- Top panel of a robot's portable radio console; it carries the controls and closes the case against rain.
- Datum: panel centre, x right, y toward the hinge.
- Case: opening 397 x 273, corner radius 14; gasket ledge 8 wide; M4 at (0, ±129), (±150, ±129), (±191, 0).
- Joysticks, M30: (−140, −46), (−70, −40), (6, −40), (78, −58), (158, −58).
- Toggles, M6: (−142, 75), (−77, 108), (80, 92), (131, 104), (146, 38), (75, −12), (119, −8), (168, −10).
- Stop button, M7: (−112, 84). Lamp, 5 mm: (−141, 104). Charge jack, M8: (−175, 70).
- Antenna sockets, M12: (±178, 114). Grommet for the screen's leads, 12 mm hole: (−55, 118).
- Hands lean on it; the console is carried by one person.
- 40 a year.

All 19 fittings need only round holes, so this is one laser-cut sheet with no bends. It is 396 x 272 mm, which leaves 0.5 mm all round in the case.

I choose 2 mm 5052-H32. It weighs about 0.55 kg; 3 mm would add nearly 0.3 kg to something that is carried by hand. The price is some flex in the middle under a hard push, which has to be felt on the first console.

Each hole is 0.1 to 0.2 mm over its fitting, so the parts drop in and their nuts clamp them; the lamp is glued. The grommet's hole is a plain 12 mm. The eight case screws get 4.5 mm holes, 7 mm from the edge, over the gasket's ledge.

The shop breaks the top edge, because hands rest on it, and the panel is painted black for use outdoors. The fittings' holes are plugged for painting: a coat of 0.05 to 0.1 mm on the wall would narrow them by 0.1 to 0.2 mm, which is all the play they have.

The part in build123d (millimetres):

```python
"""Console panel."""

import math
from build123d import *

PX = (1, 0, 0)
PY = (0, 1, 0)
PZ = (0, 0, 1)
CUT = Mode.SUBTRACT


def grid(us, vs):
    return [(u, v) for u in us for v in vs]


CLEARANCE = {2: 2.4, 2.5: 2.9, 3: 3.4, 4: 4.5, 5: 5.5, 6: 6.6}  # ISO 273, medium
BUNDLE_HOLE = 12
PANEL_L = 396
PANEL_W = 272
PANEL_T = 2
PANEL_SCREWS = grid((-150, 0, 150), (-129, 129)) + grid((-191, 191), (0,))
STICKS = [(-140, -46), (-70, -40), (6, -40), (78, -58), (158, -58)]
CONSOLE_POWER = (-142, 75)
TOGGLES, GUARDED_TOGGLES = [CONSOLE_POWER, (-77, 108), (80, 92), (131, 104), (146, 38)], [(75, -12), (119, -8), (168, -10)]
CONSOLE_STOP, CONSOLE_LAMP, CONSOLE_JACK = (-112, 84), (-141, 104), (-175, 70)
CONSOLE_ANTENNAS, CONSOLE_LEAD = [(-178, 114), (178, 114)], (-55, 118)
WAYS = {"X": PX, "Y": PY, "Z": PZ}


def spot(axis, level, point):
    """The point (u, v) of the plane across an axis: (y, z) across X, (x, z) across Y, (x, y) across Z."""
    u, v = point
    return {"X": (level, u, v), "Y": (u, level, v), "Z": (u, v, level)}[axis]


def on(axis, level, points):
    return [spot(axis, level, point) for point in points]


def along(at, way, x_way=None):
    """A place whose z points along way."""
    return Location(Plane(at, x_dir=x_way, z_dir=way))


def facing(face, axis):
    return face if face.normal_at().dot(Vector(WAYS[axis])) > 0 else -face


def sketch(axis, level, outline):
    """A polygon across an axis; a corner (u, v, radius) is rounded."""
    points = [Vector(spot(axis, level, corner[:2])) for corner in outline]
    turns = []
    for k, (point, corner) in enumerate(zip(points, outline)):
        if len(corner) == 2 or not corner[2]:
            turns.append([point])
            continue
        back, ahead = (points[k - 1] - point).normalized(), (points[(k + 1) % len(points)] - point).normalized()
        half, radius = math.radians(back.get_angle(ahead)) / 2, corner[2]
        middle = point + (back + ahead).normalized() * (radius / math.sin(half) - radius)
        turns.append([point + back * (radius / math.tan(half)), middle, point + ahead * (radius / math.tan(half))])
    edges = []
    for turn, following in zip(turns, turns[1:] + turns[:1]):
        if len(turn) == 3:
            edges.append(Edge.make_three_point_arc(*turn))
        if (following[0] - turn[-1]).length > 1e-6:
            edges.append(Edge.make_line(turn[-1], following[0]))
    return facing(Face(Wire(edges)), axis)


def rect(axis, level, u0, u1, v0, v1, radius=0):
    return sketch(axis, level, [(u0, v0, radius), (u1, v0, radius), (u1, v1, radius), (u0, v1, radius)])


def section(outline):
    """The half section (radius, z) of a round piece."""
    return sketch("Y", 0, outline)


HOLES = []  # a record of each hole that sink cuts: kind, mouth, way, half section


def sink(points, way, outline, kind="drilled"):
    """Cuts a round hole of that half section at each point of a face that looks along way."""
    HOLES.extend((kind, tuple(point), tuple(way), outline) for point in points)
    tool = Solid.revolve(section([(0, outline[0][1]), *outline] + ([(0, outline[-1][1])] if outline[-1][0] else [])), 360, Axis.Z)
    add([along(point, way) * tool for point in points], mode=CUT)


def drill_point(d, depth, angle=140):
    return [(d / 2, -depth), (0, -depth - d / 2 / math.tan(math.radians(angle / 2)))]


def drilled(points, way, d, depth, blind=False):
    sink(points, way, [(d / 2, 0), *(drill_point(d, depth) if blind else [(d / 2, -depth)])])


def clear(points, way, size, depth):
    drilled(points, way, CLEARANCE[size], depth)


def panel_outline(level, inset=0):
    return rect("Z", level, inset - PANEL_L / 2, PANEL_L / 2 - inset, inset - PANEL_W / 2, PANEL_W / 2 - inset, 14 - inset)


with BuildPart() as panel:
    extrude(panel_outline(-PANEL_T), PANEL_T)
    clear(on("Z", 0, PANEL_SCREWS), PZ, 4, PANEL_T)
    for places, d in ((STICKS, 30.2), (TOGGLES + GUARDED_TOGGLES, 6.2), ([CONSOLE_STOP], 7.2), ([CONSOLE_LAMP], 5.1), ([CONSOLE_JACK], 8.2), (CONSOLE_ANTENNAS, 12.2),
                      ([CONSOLE_LEAD], BUNDLE_HOLE)):
        drilled(on("Z", 0, places), PZ, d, PANEL_T)

result = panel.part
```
